Above the nose camera of a racing quadcopter sits a cover that also carries the pilot's action camera.

Positions in mm, with y = 0 at the aircraft's centre, the nose toward -y and z up from the ground:
- It rests at z = 45 on four 5 mm posts with M3 threads, at (±13.5, -74.5) and (±21.5, -42.5).
- The nose camera pivots about a cross axis at y = -57.5, z = 25.4. Its lens is 14.5 mm in diameter and ends 23 mm from the pivot. It must tilt from level to 45° up.
- The action camera weighs 100 g and sits above the pivot. At 8 g it presses with 7.8 N.
- The battery's front face is at y = -31 and must stay clear.
- Outdoor use, frequent crashes. 2,000 pieces a year.

Tilt decides the shape. At 45° the lens's upper rim stands at 25.4 + (23 + 7.25) x 0.707 = 46.8 mm, above the plate's underside at 45 mm. A plain front edge would stop it short, so I cut a rounded notch from the front back to about y = -64. The lens rises into it and stops near 50°.

The notch leaves two prongs that run forward to the front posts. The rear edge ends at y = -36, 5 mm ahead of the battery.

The plate is routed from 1.5 mm phenolic laminate. The posts are 32 mm apart along the aircraft, so the load gives 7.8 x 17 x 15 / 32 = 62 N mm. Across the 38 mm width that is 4.4 MPa, which leaves ample reserve for knocks. The four post holes are 3.2 mm for M3 screws, and there are three 2 mm holes besides.

The part in CadQuery (millimetres):

```python
"""Roof. x and y are the aircraft's; z = 0 is the plate's underside, 45 mm above the ground."""

import math
import cadquery as cq

SIDES = (1, -1)
M3_HOLE = 3.2
PLATE_T = 1.5
NOSE_POST_AT = (13.5, -74.5)
INNER_STANDOFF_AT = (21.5, 42.5)
ROOF_OUTLINE = [(0, -61.5, 9), (8, -68, 8), (10.5, -78.5, 3), (17.5, -78.5, 3.5), (19.5, -52, 14), (26.5, -45, 4), (25, -37, 4), (0, -36, 60)]
ROOF_HOLES = [(14, -63.5), (-14, -63.5), (0, -45)]
ROOF_HOLE_D = 2


def pair(at):
    return [(side * at[0], at[1]) for side in SIDES]


def four(at):
    return [(side * at[0], end * at[1]) for end in (-1, 1) for side in SIDES]


def both_sides(half):
    """The corners of an outline that is symmetric about the y axis."""
    return half + [(-x, *rest) for x, *rest in reversed(half) if x]


def corner_arc(before, corner, after):
    """Start, middle and end of the arc that rounds a corner (x, y, radius)."""
    tip, radius = cq.Vector(*corner[:2]), corner[2]
    back, on = ((cq.Vector(*other[:2]) - tip).normalized() for other in (before, after))
    half = back.getAngle(on) / 2
    reach = radius / math.tan(half)
    return tip + back * reach, tip + (back + on).normalized() * (radius / math.sin(half) - radius), tip + on * reach


def rounded(corners):
    """A polygon with its own radius at each corner."""
    arcs = [corner_arc(*three) for three in zip(corners[-1:] + corners, corners, corners[1:] + corners[:1])]
    last = arcs[-1][2]
    outline = cq.Workplane("XY").moveTo(last.x, last.y)
    for start, middle, end in arcs:
        outline = outline.lineTo(start.x, start.y).threePointArc((middle.x, middle.y), (end.x, end.y))
    return outline.close()


ROOF_POSTS = four(INNER_STANDOFF_AT)[:2]

outline = rounded(both_sides(ROOF_OUTLINE))
roof = (
    outline.extrude(PLATE_T)
    .faces(">Z")
    .workplane(origin=(0, 0, 0))
    .pushPoints(pair(NOSE_POST_AT) + ROOF_POSTS)
    .hole(M3_HOLE)
    .pushPoints(ROOF_HOLES)
    .hole(ROOF_HOLE_D)
)

result = roof
```
